- The upright swivel pin of a floor robot's front caster.
- Datum: the underside of the caster cup's roof, where the pin enters from below; z up.
- Cup: bore 3.95 mm from z 0 to 6.45. The pin must turn with the cup.
- Chassis: bore 4.2 mm from z 6.5 to 17.3. The pin turns in it and must not drop out when the robot is lifted.
- Retainer: a DIN 6799 clip, size 3.2, 0.6 mm thick, above the chassis bore.
- Roller below: 27 mm across, axis at z −15 and 9 mm behind the pin.
- Free space above, up to z 22.
- Worst load: 20 N sideways at the roller's axis, when it strikes a sill.
- Damp floors; slow, endless swivelling.
- 100,000 a year.

The sideways blow acts 21.5 mm below the chassis bore, so it bends the pin with 20 × 21.5 = 430 N·mm. A 4 mm shank has a section modulus of 6.3 mm³ and sees 68 MPa. Soft cold-heading steel C10C carries that without hardening, and a headed blank wastes almost no metal. Zinc plating protects it from damp.

The 4 mm shank is a press fit in the cup's 3.95 mm bore and runs with 0.2 mm of play in the chassis. The head, 7 mm across and only 1.2 mm high, bears under the cup's roof and still clears the roller by about 1.5 mm.

The length follows from the stack: 17.3 mm to the top of the bore, 0.2 mm of play, 0.6 mm of clip and 1.9 mm of steel beyond it make 20 mm. The groove is 3.2 mm in diameter and 0.65 mm wide. A small chamfer leads the end into the bores.

The model, in CadQuery:

```python
"""Caster stem, drawn upside down: z = 0 is the underside of the cup's roof, but the shank, which points up in the robot, points to -z here."""

import cadquery as cq

PIVOT_D = 4
STEM_L = 20
PIN_HEAD_D = 7
PIN_HEAD_H = 1.2
CLIP_D = 3.2
CLIP_T = 0.6
CLIP_END = 1.9
length = STEM_L

r, groove = PIVOT_D / 2, CLIP_END - length
pin = (
    cq.Workplane("XZ")
    .polyline([
        (0, PIN_HEAD_H), (0, -length), (r - 0.4, -length), (r, 0.4 - length),
        (r, groove), (CLIP_D / 2, groove),
        (CLIP_D / 2, groove + CLIP_T + 0.05), (r, groove + CLIP_T + 0.05),
        (r, 0), (PIN_HEAD_D / 2, 0),
        (PIN_HEAD_D / 2, PIN_HEAD_H - 0.3), (PIN_HEAD_D / 2 - 0.3, PIN_HEAD_H),
    ])
    .close()
    .revolve(360, (0, 0, 0), (0, 1, 0))
)

result = pin
```
